On top of an actuator sits a stepper motor that needs a dust cover (IP40), removable without tools so that the motor can be changed. Datum is the motor's axis and the front face of the belt housing behind it. The motor is 42 mm square and reaches from 3 to 50 mm ahead of that face; its encoder, 36 mm square, reaches 64.9 mm. Two 4.8 mm leads, 6.8 mm apart, run back to the housing 25.6 mm above the axis and leave there through a soft grommet. The housing is 46 mm wide. On each side it has a lug, 14 mm wide and 43.7 mm across the pair, with a groove 0.7 mm deep in the first 1.8 mm from the face. The actuator's body passes 23.5 mm below the axis. Hirers knock against the cover. Required: 4,000 a year.

PC-ABS takes knocks well and moulds as a cup, 46 mm square to match the housing, which leaves 0.5 mm above the body. It is 68.5 mm long with 1.2 mm walls and a 1.5 mm end. With half a degree of draft, the inside still clears the motor's far end by about 0.35 mm a side.

The leads run higher than the cup, so a ridge 23 mm wide and 7.5 mm high covers them. Its rear end slopes, and the grommet fills it, except for the two slots through which the leads are pressed into the grommet. The ridge's roof is 29.3 mm above the axis and the leads reach 28 mm, so slots 3 mm wide leave a hole above each lead, 3 mm wide and 1.3 mm high, which lets in the 1 mm wire of IP40. The grommet's designer is therefore asked to narrow them from 3 to 0.5 mm; the cover needs no change for it. The grommet's soft lips are only 1.5 mm high there, so the leads can still be pressed in.

Two slits in each side wall, 11.5 mm long, free a springy tab with a 0.3 mm barb that snaps into the lug's groove. The barb has ramps on both faces, so the cover pulls off by hand and also strips off a plain mould core. The slits are at most 0.9 mm wide, under the 1 mm wire of IP40. The end face has a dimple and a shallow recess for a label.

CAD program (FreeCAD, mm):

```python
"""Motor cover."""

import math
import FreeCAD as App
import Part
from FreeCAD import Vector

BOX_W = 46
HOOD_L, HOOD_WALL, HOOD_FACE, HOOD_R, HOOD_DRAFT = 68.5, 1.2, 1.5, 2.7, 0.5
RIDGE_H, RIDGE_W, RIDGE_R, RIDGE_LEAN, RIDGE_SETBACK, RIDGE_TAIL, RIDGE_TAIL_GAP = 7.5, 23, 2, 15, 4, 40, 0.6
RIDGE_BLEND_R = 0.6
SLIT_PITCH, SLIT_W, SLIT_L = 19.5, 0.8, 11.5
BARB_H, BARB_L, BARB_W, BARB_LEAD_IN, BARB_RAMP = 0.3, 1.7, 12, 30, 62  # low enough to strip off the core; on with about 6 N, off with 13 to 45 N
DIMPLE, LABEL, LABEL_UP = (6, 0.8), (14, 5.7, 0.2), 9.8


def tan(degrees):
    return math.tan(math.radians(degrees))


def polygon(points):
    return Part.makePolygon(points + points[:1])


def drafted(outline, depth):
    """A solid from z = 0 down to the depth; outline(d) gives the corners drawn in by d."""
    rim = [Vector(x, y, 0) for x, y in outline(0)]
    end = [Vector(x, y, -depth) for x, y in outline(depth * tan(HOOD_DRAFT))]
    return Part.makeLoft([polygon(rim), polygon(end)], True, True)


def drafted_block(x, y, width, length, depth):
    def outline(d):
        a, b = width / 2 - d, length / 2 - d
        return [(x - a, y - b), (x + a, y - b), (x + a, y + b), (x - a, y + b)]

    return drafted(outline, depth)


def ridge_body(inset, tail=True):
    """The ridge over the leads, or with an inset the tunnel inside it."""
    top, foot = BOX_W / 2 + RIDGE_H - inset, BOX_W / 2 - 3
    half = lambda y, d: RIDGE_W / 2 - (inset + d) / math.cos(math.radians(RIDGE_LEAN)) - (y - BOX_W / 2) * tan(RIDGE_LEAN)
    nose = lambda y: RIDGE_SETBACK - HOOD_L + inset + (y - BOX_W / 2) * tan(RIDGE_LEAN)

    def outline(d):
        low, high = foot + d, top - d
        return [(-half(low, d), low), (half(low, d), low), (half(high, d), high), (-half(high, d), high)]

    # side view that trims the nose and the tail
    low, high = foot - 1, top + 1
    rear = tail_plane if tail else lambda y: 1
    side = [(low, nose(low)), (high, nose(high)), (high, rear(high)), (low, rear(low))]
    side = Part.Face(polygon([Vector(-BOX_W / 2, y, z) for y, z in side]))
    ridge = drafted(outline, HOOD_L).common(side.extrude(Vector(BOX_W, 0, 0)))
    edges = [e for e in ridge.Edges if e.CenterOfMass.y > BOX_W / 2 and e.CenterOfMass.z < -0.1]
    return ridge.makeFillet(RIDGE_R - inset, edges)


def tail_plane(y):
    """The ridge's sloping rear end, where the leads come out."""
    return -RIDGE_TAIL_GAP - (y - BOX_W / 2) * tan(RIDGE_TAIL)


def hood_body(inset):
    width = BOX_W - 2 * inset
    hood = drafted_block(0, 0, width, width, HOOD_L - (HOOD_FACE if inset else 0))
    return hood.makeFillet(HOOD_R - inset, [e for e in hood.Edges if e.CenterOfMass.z < -1])


def hood_room():
    hollow, tunnel = hood_body(HOOD_WALL), ridge_body(HOOD_WALL, tail=False)
    room = hollow.fuse(tunnel).removeSplitter()
    # the wall behind the gate dimple
    return room.cut(Part.makeCone(DIMPLE[0] / 2 + 2, DIMPLE[0] / 2 + 1, 1, Vector(0, 0, DIMPLE[1] + 0.1 - HOOD_L)))


def hood_slits():
    return [drafted_block(x, y, 3 * HOOD_WALL, SLIT_W + 0.1, SLIT_L)
            for x in (-(BOX_W - HOOD_WALL) / 2, (BOX_W - HOOD_WALL) / 2)
            for y in (-SLIT_PITCH / 2, SLIT_PITCH / 2)]


def on_blend(edge):
    """True for the edges where the ridge meets the hood's drafted wall."""
    c = edge.CenterOfMass
    return (abs(c.y - BOX_W / 2 - c.z * tan(HOOD_DRAFT)) < 0.001
            and abs(c.x) < RIDGE_W / 2 + 1
            and RIDGE_SETBACK / 2 + 1 - HOOD_L < c.z < -0.1)


shell, ridge, room, slits = hood_body(0), ridge_body(0), hood_room(), hood_slits()
wall = BOX_W / 2 - HOOD_WALL
cover = shell.fuse(ridge).removeSplitter()
cover = cover.makeFillet(RIDGE_BLEND_R, [e for e in cover.Edges if on_blend(e)])
cover = cover.cut(room)
for slit in slits:
    cover = cover.cut(slit)

# a barb on each snap tab: a lead-in toward the rim, and a steeper ramp that holds
profile = [(wall + 0.3, 0), (wall, 0), (wall - BARB_H, -BARB_H / tan(BARB_LEAD_IN)), (wall - BARB_H, BARB_H / tan(BARB_RAMP) - BARB_L),
           (wall, -BARB_L), (wall + 0.3, -BARB_L)]
barb = Part.Face(polygon([Vector(x, -BARB_W / 2, z) for x, z in profile])).extrude(Vector(0, BARB_W, 0))
cover = cover.multiFuse([barb, barb.mirror(Vector(0, 0, 0), Vector(1, 0, 0))]).removeSplitter()

cover = cover.cut(Part.makeCylinder(DIMPLE[0] / 2, DIMPLE[1], Vector(0, 0, -HOOD_L)))
cover = cover.cut(Part.makeBox(*LABEL, Vector(-LABEL[0] / 2, LABEL_UP - LABEL[1] / 2, -HOOD_L)))

result = cover
Part.show(result)
```
